The interface electronics of a wheelchair stand behind the seat, where wheel spray can reach them. Design the lower half of their enclosure. Ten a year.

Datum: centre of the underside; x to the rider's left, y rearward. It stands on a steel deck that ends at y ±69. The deck has M4 nuts at (-60, 45) and (62, 45), and 19 mm openings at (38, 46) and (14, 46) for two M12 cable glands. Another enclosure begins at x = 99.

The circuit board is 120 × 80 mm, centred at (0, -14), with 3.2 mm holes 55 mm to either side and 35 mm to front and rear. It needs air below it. The lid is a separate piece, screwed on from above. A switch in it hangs 9 mm below the joint at (-17, -26).

The electronics must be reachable from above. No load beyond vibration.

The box needs board supports, screw pillars and a sealing groove in one piece, for ten chairs a year. Sintered PA12 gives all of that without a mould, and it is tough enough for thread-forming screws.

It is 170 × 130 × 108 mm with 3 mm walls. Four bosses lift the board 7 mm off the floor. A pillar in each corner takes a lid screw.

Spray comes from outside and below. A 3 mm wall is too thin for a sealing groove, so the rim is thickened outward by 3 mm over its top 6 mm. The groove is 3 mm wide and 1.9 mm deep. A 2.4 mm silicone cord stands 0.5 mm proud and is squeezed by the lid.

Two 12.3 mm gland holes in the floor lie over the deck's openings. Two 4.5 mm holes take the M4 screws into the deck, driven from inside before the board goes in. These two screws and the four in the lid stand inside the ring of the cord, where a bare screw would let in water that creeps under the floor or lies on the lid. All six are therefore fitted with a ring of silicone sealant under the head, renewed whenever the screw is undone. It is a neutral-curing one, as the vapour of the acetic kind corrodes the board's copper.

The part in build123d (millimetres):

```python
"""Control box."""

import math
from collections import namedtuple
from build123d import *

CUT = Mode.SUBTRACT
LOW, HIGH = (Align.CENTER, Align.CENTER, Align.MIN), (Align.CENTER, Align.CENTER, Align.MAX)
Z = Vector(0, 0, 1)
PITCH = {2.5: 0.45, 3: 0.5, 4: 0.7, 5: 0.8, 6: 1, 8: 1.25, 10: 1.5, 12: 1.75}
TAP_DRILL = {3: 2.5, 4: 3.3, 5: 4.2, 6: 5, 8: 6.8, 10: 8.5}
CLEAR = {2.2: 2.6, 2.5: 3, 2.9: 3.4, 3: 3.4, 4: 4.5, 5: 5.5, 6: 6.6, 8: 9}
PILOT = {2.2: 1.7, 2.9: 2.3}  # thread-forming screws in nylon
LEAD_IN = 0.6
RIVET_HEAD = 7
Bore = namedtuple("Bore", "at along d depth kind", defaults=["drill"])  # kind: drill, pocket, sunk, seat, ream, tap, blind ream, blind tap


def corners(x, y):
    return [(x, y), (-x, y), (-x, -y), (x, -y)]


BOX_WALL = 2.5
BOSS_R = 3.5
CASE_WALL, RIM_BAND = 3, (3, 6)
CORD_GROOVE = (3, 1.9)
CABLE_GLAND = (12, 1.5)
CONTROL_BOX = (170, 130, 108)
CONTROL_FEET = [(-60, 45), (62, 45)]  # inside the cord, like the lid's screws: sealant under each head
CONTROL_WAYS = [(38, 46), (14, 46)]
MAIN_BOARD_AT = (0, -14, 10)
MAIN_BOARD_SCREWS = corners(55, 35)


def facing(at, way, x_dir=None):
    return Plane(at, z_dir=way, x_dir=x_dir).location


def turned(outside, inside=None):
    with BuildPart() as part:
        with BuildSketch(Plane.XZ):
            with BuildLine():
                Polyline(*outside, *(inside[::-1] if inside else [(0, outside[-1][1]), (0, outside[0][1])]), close=True)
            make_face()
        revolve(axis=Axis.Z)
    return part.part


def drilled_depth(hole):
    """How deep the drill's full diameter goes for a blind tap or reamer."""
    return hole.depth + (3 * PITCH[hole.d] if hole.kind == "blind tap" else 1)


def drill_size(hole):
    return TAP_DRILL[hole.d] if "tap" in hole.kind else round(hole.d - 0.2, 1) if "ream" in hole.kind else hole.d


def drill(holes):
    """Cuts holes into the piece that is being built."""
    for hole in holes:
        r, core = hole.d / 2, drill_size(hole) / 2
        if "blind" in hole.kind:
            deep = drilled_depth(hole)
            cutter = turned([(r, 0), (r, hole.depth), (core, hole.depth), (core, deep), (0.01, deep + core * math.tan(math.radians(20)))])
        elif hole.kind == "seat":
            cutter = turned([(r + LEAD_IN, 0), (r, LEAD_IN), (r, hole.depth)])
        elif hole.kind == "pocket":
            cutter = turned([(r, 0), (r, hole.depth), (0.01, hole.depth + r * math.tan(math.radians(20)))])
        elif hole.kind == "sunk":
            cutter = turned([(RIVET_HEAD / 2, 0), (r, RIVET_HEAD / 2 - r), (r, hole.depth)])
        else:
            cutter = turned([(r, 0), (r, hole.depth)])
        add(cutter.moved(facing(hole.at, hole.along)), mode=CUT)


def screw_bosses(points, top, d, floor=BOX_WALL):
    """Bosses for thread-forming screws, from a box's floor up to top."""
    with Locations(*[(x, y, floor) for x, y in points]):
        Cylinder(BOSS_R, top - floor, align=LOW)
    with Locations(*[(x, y, top) for x, y in points]):
        Cylinder(PILOT[d] / 2, min(top - 1.2, 12), align=HIGH, mode=CUT)


def shifted(points, by):
    return [(x + by[0], y + by[1]) for x, y in points]


def open_box(size, wall, radius, lid_screws, d):
    """A box that is open at the top, with a pillar in each corner for the lid's screws."""
    w, l, h = size
    with BuildPart() as box:
        with BuildSketch():
            RectangleRounded(w, l, radius)
        extrude(amount=h)
        with BuildSketch(Plane.XY.offset(wall)):
            Rectangle(w - 2 * wall, l - 2 * wall)
            with Locations(*corners(w / 2, l / 2)):
                RectangleRounded(w - 2 * lid_screws[0][0] + 2 * BOSS_R, l - 2 * lid_screws[0][1] + 2 * BOSS_R, BOSS_R, mode=CUT)
        extrude(amount=h, mode=CUT)
        drill([Bore((x, y, h), -Z, PILOT[d], 10) for x, y in lid_screws])
    return box.part


def lid_screws(size):
    return corners(size[0] / 2 - 8, size[1] / 2 - 8)


def enclosure(size, feet, ways):
    w, l, h = size
    with BuildPart() as box:
        add(open_box(size, CASE_WALL, 7, lid_screws(size), 2.9))
        with BuildSketch(Plane.XY.offset(h)):
            RectangleRounded(w + 2 * RIM_BAND[0], l + 2 * RIM_BAND[0], 9)
            RectangleRounded(w - 2, l - 2, 6, mode=CUT)
        extrude(amount=-RIM_BAND[1])
        with BuildSketch(Plane.XY.offset(h)):
            for k, mode in ((1, Mode.ADD), (-1, CUT)):
                RectangleRounded(w + k * CORD_GROOVE[0], l + k * CORD_GROOVE[0], 7 + k * CORD_GROOVE[0] / 2, mode=mode)
        extrude(amount=-CORD_GROOVE[1], mode=CUT)
        drill([Bore((x, y, 0), Z, d, CASE_WALL) for points, d in ((feet, CLEAR[4]), (ways, CABLE_GLAND[0] + 0.3)) for x, y in points])
    return box.part


with BuildPart() as box:
    add(enclosure(CONTROL_BOX, CONTROL_FEET, CONTROL_WAYS))
    screw_bosses(shifted(MAIN_BOARD_SCREWS, MAIN_BOARD_AT), MAIN_BOARD_AT[2], 2.9, CASE_WALL)

result = box.part
```
